- Upper half of a clamp that holds a springy landing leg under an aircraft's belly.
- Datum: the leg's axis, which runs level along x; z up.
- Leg: round aluminium tube, 10 mm across with a 2 mm wall. It must not be dented or slip.
- Above: two round metal spacers, 6 mm across, with their ends at z = 7 and y = ±8.5. They lead to the aircraft's floor plate; the plastic skin between must carry nothing.
- Below: the clamp's other half, 16 x 25 mm, with its top face at z = -0.3.
- M3 screws run up through both halves and the spacers.
- Load: 160 N upward from the leg at each touchdown at 1 m/s. The foot stands 173 mm further out, so the leg also tries to tilt in the clamp.
- Grit and wet grass.
- 240 a year.

Touchdown pushes the tube up into this block, which rests on two spacers 17 mm apart. So it is a short beam with a round seat, milled from 6061 flat bar, seat side first.

The seat is a half round of 10 mm, which supports the tube over its full width and 16 mm of its length, so the wall isn't dented. The block's lower face stops at z = 0.3. That leaves 0.6 mm to the other half, and the screws grip the tube before the faces can meet.

Over the tube 2 mm of metal remain. Taken as a point load, 160 N bends that web at 160 x 17 / 4 / 10.7 mm³ = 64 MPa. The screws' clamping and the tilting of the leg come on top of this, so the screws' torque needs a limit and the clamp a drop test.

The block is 25 mm wide, which leaves 2.3 mm outside the 3.4 mm holes. It is tumbled and anodised against wet grit.

The model, in build123d:

```python
"""Arch saddle. The arch lies along X through the origin."""

from build123d import *

ARM_Z = 270
M3_CLEAR = 3.4
SKIN_WALL = 2.6
BELLY_DEPTH = 33
BELLY_Z = ARM_Z - BELLY_DEPTH
FLOOR_Z = BELLY_Z + SKIN_WALL
LEG_D = 10
SADDLE_WEB = 2
GEAR_SPACER_H = 3
SADDLE_Z = FLOOR_Z - GEAR_SPACER_H
ARCH_Z = SADDLE_Z - SADDLE_WEB - LEG_D / 2
CLAMP_L = 16
CLAMP_W = 25
CLAMP_PITCH = 17
CLAMP_GAP = 0.6
CUT = Mode.SUBTRACT

with BuildPart() as part:
    with BuildSketch(Plane.XY.offset(CLAMP_GAP / 2)):
        RectangleRounded(CLAMP_L, CLAMP_W, 2)
        with GridLocations(0, CLAMP_PITCH, 1, 2):
            Circle(M3_CLEAR / 2, mode=CUT)
    extrude(amount=SADDLE_Z - ARCH_Z - CLAMP_GAP / 2)
    Cylinder(LEG_D / 2, CLAMP_L, rotation=(0, 90, 0), mode=CUT)

result = part.part
```
